Each of a 24 V motor's two brushes sits in an insulating carrier that goes into the rear shield from the side and can be levered out for service. With heights from the shaft axis and depths from the rear face, the shield's bay is 20.4 mm wide with 0.6° of taper, reaches to a depth of 13.5 mm, has rails 1.6 mm high at depths of 1.5 to 3.4 mm, a floor at height 7 mm, catch ledges at about 2.9 mm, and two front pads at radius 13.3 mm; the carrier holds a metal brush guide, 3.9 x 3.5 mm and centred at depth 7.2 mm, whose 0.5 mm thick terminal leaves rearward at height 13 mm with 50 N of plug force either way, and has two spurs staked out against the carrier's rear face. Brush and spring are loaded from outside, where the body's 30 mm diameter is the limit; the material must be rated V-0 and stand 85 °C, and 600,000 carriers are needed a year.

Insulation, V-0 and springy catches point to a moulding in flame-retardant nylon with 30% glass. The mould opens along the brush, with one slide for the guide's seat and the terminal's slot.

The rear part has the bay's taper, so it wedges tight between walls and rails. These take the plug force. The terminal's slot is stepped at 1.3 mm depth, and the step bears the plug's pull. The rear face bears its push, through the terminal's spurs.

Two legs, 1.0 mm thick, carry barbs that stand 0.38 mm past the bay's walls. Their backs slope at 55°. This draws the holder down onto floor and pads, and lets it be levered out. I estimate release at 55 N.

A window 7.6 mm wide opens the top for loading and welding. Two cheeks hold the guide, and ribs on their ends are hot-staked over its front corners. Lead-ins of 0.4 mm at the foot and 0.6 mm at the legs start it into the bay.

CAD program (build123d, mm):

```python
"""Brush holder."""

import math
from build123d import *

BODY_R, BODY_L = 15, 50
DRAFT, FIT_DRAFT, CORE_DRAFT = 1, 0.6, 2
TIGHT = 0.02  # a staked or sprung face presses so far into its mate
TUBE_AT, TUBE_L = 3, 33.5
HUB_H = 3.4
REAR_L, REAR_EDGE = BODY_L - TUBE_AT - TUBE_L, 0.8
BAY_W, BAY_CORNER = 20.4, 1  # opening for a brush holder
RAIL_AT, RAIL_H = 1.5, 1.6
SEAT_Y, CATCH_Y = 7, 2.5  # a holder's foot, and the ledge that it snaps under
HOLDER_PLAY, HOLDER_LEAD = 0.04, 0.4  # beside legs and rail tips; lead-in at the foot
ROOF_R, RIB_T = 13.3, 1.2
WINDOW_W, WINDOW_AT, WINDOW_FLOOR = 7.6, 5, 12
DIMPLE_X, DIMPLE_AT, DIMPLE_D, DIMPLE_FLOOR = 7, 9.3, 1, 12.6
WEDGE_L = 6.2  # so far the holder has the taper of its bay and rails, and sits in them without play
LEG_T, LEG_AT, LEG_END, LEG_LEAD = 1.1, 6.8, 0.3, 0.6
BARB, BARB_L, BARB_Y = 0.38, 5, 2.3  # a leg bends by 1.1 % and presses with 9 N as it goes in
BARB_ANGLE = 55  # its back draws the holder onto floor and pads; it locks only at a friction of 0.7, and lets go at about 55 N (friction 0.3)
CHEEK_L, LIP_X, LIP_T, LIP_TOP = 3.7, 1.1, 0.6, 9.3  # two ribs are hot-staked over the guide's front corners
BRUSH_AT = 7.2
GUIDE_T, GUIDE_BEND, GUIDE_W, GUIDE_L, GUIDE_TOP = 0.5, 0.4, 3.9, 3.5, 12.6
TAG_W = 2.8
TAG_SHOULDER = 1.3  # in the holder the tag is as wide as the guide; its shoulders bear the plug's pull in line, 90 MPa at 50 N
TAG_Y = GUIDE_TOP + GUIDE_BEND
GUIDE_RIM = TAG_Y + GUIDE_T
GUIDE_SEAT = BRUSH_AT - GUIDE_L / 2


def lean(length, angle=DRAFT):
    return length * math.tan(math.radians(angle))


def both_sides(half):
    """An outline that is symmetric about its second axis, from the corners of one half."""
    return [*half, *((-c[0], *c[1:]) for c in reversed(half) if c[0])]


def outline(corners, plane=Plane.XY):
    """A sketch through corners (u, v) or (u, v, radius)."""
    with BuildSketch() as sketch:
        Polygon(*[c[:2] for c in corners], align=None)
        for u, v, radius in (c for c in corners if len(c) == 3):
            fillet(sketch.vertices().sort_by_distance((u, v, 0))[0], radius)
    return plane * sketch.sketch


def level(y):
    """The plane across the brushes at y, with x and z as its axes."""
    return Plane.XZ.offset(-y)


def drafted(corners, y0, y1, draft, datum=None):
    """A block along y; corners(grow) is its outline in x and z, which grows by the draft from the datum upward."""
    with BuildPart() as block:
        loft([outline(corners(lean(y - (y0 if datum is None else datum), draft)), level(y)) for y in (y0, y1)], ruled=True)
    return block.part


def rear_skin():
    """Outside of the rear end, shared by the shield and the holders."""
    return (BODY_R - lean(REAR_L, FIT_DRAFT), 0, REAR_EDGE)


def ledge(z):
    """Where the ledge for the barbs lies, at a depth z."""
    return CATCH_Y + 0.02 + lean(z, CORE_DRAFT)


def holder_back(y):
    """Where the holder's rear face lies, at a height y."""
    return lean(y - CATCH_Y, FIT_DRAFT)


def wedge_section(y, lead=0):
    """The rear of the holder at a height y: it widens outward as the bay does, and its grooves narrow as the rails do."""
    g = lean(y - CATCH_Y, FIT_DRAFT)
    grow = g - lead
    side, neck = BAY_W / 2 + grow, BAY_W / 2 - RAIL_H - HOLDER_PLAY + g - lead / 2
    return outline(both_sides([(side, holder_back(y)), (side, RAIL_AT + grow), (neck, RAIL_AT + grow, 0.3), (neck, HUB_H - grow), (side, HUB_H - grow, BAY_CORNER), (side, WEDGE_L)]), level(y))


def holder_block():
    """A wedge with a groove on each side for the shield's rails, and ahead of it the block of roof and legs."""
    half = BAY_W / 2 - HOLDER_PLAY
    with BuildPart() as block:
        loft([wedge_section(SEAT_Y, HOLDER_LEAD), wedge_section(SEAT_Y + 2 * HOLDER_LEAD), wedge_section(BODY_R + 1)], ruled=True)
        add(drafted(lambda g: both_sides([(half + g, WEDGE_L), (half + g, REAR_L + g)]), LEG_END, BODY_R + 1, -FIT_DRAFT, CATCH_Y))
    return block.part


def holder_skin():
    with BuildPart() as skin:
        revolve(outline([(0, 0), rear_skin(), (BODY_R, REAR_L), (0, REAR_L)], Plane.XZ), axis=Axis.Z)
    return skin.part


def holder_window(top=BODY_R + 1):
    return drafted(lambda g: both_sides([(WINDOW_W / 2 + g, WINDOW_AT - g, 0.5), (WINDOW_W / 2 + g, REAR_L + 1)]), WINDOW_FLOOR, top, DRAFT)


def guide_room(end=REAR_L + 1):
    """The guide's seat between the cheeks, and the stepped slot in which its tag lies without play."""
    with BuildPart() as room:
        with Locations((0, SEAT_Y, GUIDE_SEAT)):
            Box(GUIDE_W, GUIDE_RIM + 0.2 - SEAT_Y, end - GUIDE_SEAT, align=(Align.CENTER, Align.MIN, Align.MIN))
        steps = [(TAG_W / 2, 0), (TAG_W / 2, TAG_SHOULDER), (GUIDE_W / 2, TAG_SHOULDER), (GUIDE_W / 2, GUIDE_SEAT)]
        extrude(outline(both_sides(steps), level(TAG_Y)), amount=GUIDE_T, dir=(0, 1, 0))
        mouth = [(TAG_Y, WINDOW_AT - 0.8), (TAG_Y - 0.2, WINDOW_AT), (TAG_Y - 0.2, GUIDE_SEAT), (GUIDE_RIM + 0.2, GUIDE_SEAT), (GUIDE_RIM + 0.2, WINDOW_AT), (GUIDE_RIM, WINDOW_AT - 0.8)]
        extrude(outline(mouth, Plane.YZ), amount=GUIDE_W / 2, both=True)
    return room.part


def barb_section(side, z):
    """Crest and sloping back of a barb, which presses on the ledge's corner."""
    wall, fall = BAY_W / 2, 1 / math.tan(math.radians(BARB_ANGLE))
    on_ledge = ledge(z) + 2 * TIGHT
    corners = [(wall - 0.4, LEG_END), (wall + BARB, LEG_END), (wall + BARB, on_ledge - BARB * fall), (wall - 0.4, on_ledge + 0.4 * fall)]
    return outline([(side * x, y) for x, y in corners], Plane.XY.offset(z))


def leg_leads():
    """What the lead-ins take off the legs' feet: along the whole outer edge, up to the barb's crest, and in front."""
    foot, crest = BAY_W / 2 - HOLDER_PLAY - LEG_LEAD, BAY_W / 2 + BARB
    with BuildPart() as leads:
        for side in (1, -1):
            ramp = [(foot, LEG_END), (crest, BARB_Y), (crest + 1, BARB_Y), (crest + 1, 0), (foot, 0)]
            extrude(outline([(side * x, y) for x, y in ramp]), amount=REAR_L + 1, dir=(0, 0, 1))
        extrude(outline([(LEG_END, REAR_L - LEG_LEAD), (LEG_END + 2 * LEG_LEAD, REAR_L + 0.1), (LEG_END, REAR_L + 0.1)], Plane.YZ), amount=BODY_R, both=True)
    return leads.part


def guide_lips(staked):
    """A rib on the end of each cheek; staked, it lies over the guide's front corner."""
    inner, front, end, corner = GUIDE_W / 2, GUIDE_SEAT + GUIDE_L, GUIDE_SEAT + CHEEK_L, GUIDE_BEND + GUIDE_T
    with BuildPart() as lips:
        with BuildSketch(level(SEAT_Y)):
            for side in (1, -1):
                if staked:
                    lip = [(inner + 0.6, front - corner), (inner + 0.6, end), (inner, front + LIP_T), (LIP_X, front + LIP_T, 0.25), (LIP_X, front - corner)]
                else:
                    lip = [(inner + 0.9, end - 0.1), (inner + 0.8, end + 0.95, 0.2), (inner, end + 0.95), (inner, end - 0.1)]
                add(outline([(side * x, *rest) for x, *rest in lip]))
            with Locations((0, BRUSH_AT)):
                RectangleRounded(GUIDE_W, GUIDE_L, corner, mode=Mode.SUBTRACT)
        extrude(amount=SEAT_Y - LIP_TOP)
    return lips.part


staked = True  # as assembled; the mould is cut with False, so that its slide, and later the guide, can enter from the front

half, wall = BAY_W / 2 - HOLDER_PLAY, GUIDE_SEAT - 0.1
with BuildPart() as room:
    add(drafted(lambda g: both_sides([(half + 1, wall - g), (half + 1, LEG_AT + g), (half - LEG_T + g, LEG_AT + g), (half - LEG_T + g, REAR_L + 1)]), 0, BODY_R, -FIT_DRAFT, WINDOW_FLOOR))
    add(drafted(lambda g: both_sides([(half - RAIL_H - RIB_T + g, RAIL_AT - g, 0.4), (half - RAIL_H - RIB_T + g, HUB_H + 0.3 + g, 0.4)]), 0, BODY_R, -DRAFT, SEAT_Y))
    Cylinder(ROOF_R, 3 * REAR_L, mode=Mode.INTERSECT)
    fillet([e for f in room.faces().filter_by(GeomType.CYLINDER) if f.center().Y > ROOF_R - 1 for e in f.edges()], 0.35)
with BuildPart() as holder:
    add(holder_block())
    add(holder_skin(), mode=Mode.INTERSECT)
    add(room.part, mode=Mode.SUBTRACT)
    Box(BAY_W + 2, 2 * SEAT_Y, 2 * LEG_AT, mode=Mode.SUBTRACT)
    # Cheeks that hold the guide
    cheek, outer, under = GUIDE_W / 2 + RIB_T, WINDOW_W / 2 + RIB_T, WINDOW_FLOOR - RIB_T
    cheeks = both_sides([(cheek, SEAT_Y), (cheek + 0.1, under, 0.4), (outer, under, 0.4), (outer + 0.1, ROOF_R)])
    extrude(outline(cheeks, Plane.XY.offset(GUIDE_SEAT - 0.5)), amount=CHEEK_L + 0.5, dir=(0, 0, 1))
    add(holder_window(), mode=Mode.SUBTRACT)
    add(guide_room(), mode=Mode.SUBTRACT)
    add(guide_lips(staked))
    # Barbs on the two legs
    for side in (1, -1):
        loft([barb_section(side, (LEG_AT + REAR_L + end * BARB_L) / 2) for end in (-1, 1)], ruled=True)
    add(leg_leads(), mode=Mode.SUBTRACT)
    with BuildSketch(level(DIMPLE_FLOOR)):
        with Locations((DIMPLE_X, DIMPLE_AT), (-DIMPLE_X, DIMPLE_AT)):
            Circle(DIMPLE_D / 2)
    extrude(amount=-3, mode=Mode.SUBTRACT)

result = holder.part
```
